Two expansion modules sit side by side in the front of a switch, with no wall between them. Something must hold their inner upper corners.
- Datum: the line between the modules (x), the front face (y) and the case's underside (z), in mm.
- Each module's face is 0.91 thick and must end flush at y0. A captive M3 screw passes through it at z38.2, x-6 for one module and x6 for the other.
- The cover's underside is at z42.79 and its front edge at y13. It takes 2.4 mm rivets at x±6,y19 and x0,y40.
- The modules leave free x±12, above z33, back to y60.
- Modules are changed often, so the screw points must last.
- Seen when a bay is empty; indoor air.
- Needed: 4,000 a year.

The bracket has to turn a screw's pull on a vertical face into a hold on the cover above, so it is an angle: a face at y = 0.91, where the modules' faces rest, and a top flange that runs back under the cover to y = 46.

I use DC01 steel, 1.52 mm thick. That gives the M3 screws three full turns at 0.5 mm pitch, where 0.9 mm sheet would give fewer than two. It is nickel-plated because it shows in an empty bay.

It is 20 mm wide and reaches down to z = 35, which surrounds both threads. The face's two side edges fold back to y = 11 and stiffen it, and their lower rear corners are chamfered 3.5 mm. Reliefs separate these folds from the top bend.

A small progressive die makes the shape. The two threads are drilled and tapped after bending, so the bends cannot pull them out of place.

CAD program (OpenSCAD, mm):

```openscad
// Centre bracket.

$fn = 96;
eps = 0.01;

HEIGHT = 43.7;
SKIN = 0.91;
BEND_R = 0.8;
ROOF = HEIGHT - SKIN;
RIVET_HOLE = 2.5;
BAY_SCREW_Z = 38.2;
BAY_SCREW_IN = 6;
BAY_SCREW_HOLE = 3;
BRACKET_T = 1.52;
BRACKET_W = 20;
BRACKET_END = 46;
BRACKET_LOW = 35;
BRACKET_RIVETS = [[-6, 19], [6, 19], [0, 40]];
FLANGE_END = 11;
FLANGE_CHAMFER = 3.5;

t = BRACKET_T;
corner = BEND_R + t;

function arc(centre, r, from, to, steps = $fn / 4) = [
    for (i = [0 : steps])
        let (a = from + (to - from) * i / steps)
        centre + r * [cos(a), sin(a)]
];

module block(width, ys, zs) {
    translate([-width / 2, ys[0], zs[0]])
        cube([width, ys[1] - ys[0], zs[1] - zs[0]]);
}

// Extrudes a profile drawn in Y and Z, centred on X
module across(width) {
    rotate([90, 0, 90])
        linear_extrude(width, center = true)
            children();
}

// Rectangle with its two front corners rounded
module rounded_front(width, ys, r) {
    hull() {
        for (s = [-1, 1])
            translate([s * (width / 2 - r), ys[0] + r])
                circle(r);
        translate([-width / 2, ys[1] - 1])
            square([width, 1]);
    }
}

// Front face bent over into the roof strip
module strip() {
    bend = [SKIN + corner, ROOF - corner];
    across(BRACKET_W - 2 * corner)
        polygon(concat(
            [[SKIN, BRACKET_LOW]],
            arc(bend, corner, 180, 90),
            [[BRACKET_END, ROOF], [BRACKET_END, ROOF - t]],
            arc(bend, BEND_R, 90, 180),
            [[SKIN + t, BRACKET_LOW]]
        ));
}

module roof() {
    block(BRACKET_W, [SKIN + corner + 0.3, BRACKET_END], [ROOF - t, ROOF]);
}

// Front face bent back into the two side flanges
module flanges() {
    difference() {
        translate([0, 0, BRACKET_LOW])
            linear_extrude(ROOF - corner - BRACKET_LOW)
                difference() {
                    rounded_front(BRACKET_W, [SKIN, FLANGE_END], corner);
                    rounded_front(BRACKET_W - 2 * t, [SKIN + t, FLANGE_END + eps], BEND_R);
                }
        across(BRACKET_W + 2 * eps)
            polygon([
                [FLANGE_END - FLANGE_CHAMFER - eps, BRACKET_LOW - eps],
                [FLANGE_END + eps, BRACKET_LOW - eps],
                [FLANGE_END + eps, BRACKET_LOW + FLANGE_CHAMFER + eps]
            ]);
    }
}

module screw_holes() {
    for (s = [-1, 1])
        translate([s * BAY_SCREW_IN, SKIN - eps, BAY_SCREW_Z])
            rotate([-90, 0, 0])
                cylinder(d = BAY_SCREW_HOLE, h = t + 2 * eps);
}

module rivet_holes() {
    for (p = BRACKET_RIVETS)
        translate([p[0], p[1], ROOF - t - eps])
            cylinder(d = RIVET_HOLE, h = t + 2 * eps);
}

difference() {
    union() {
        strip();
        roof();
        flanges();
    }
    screw_holes();
    rivet_holes();
}
```
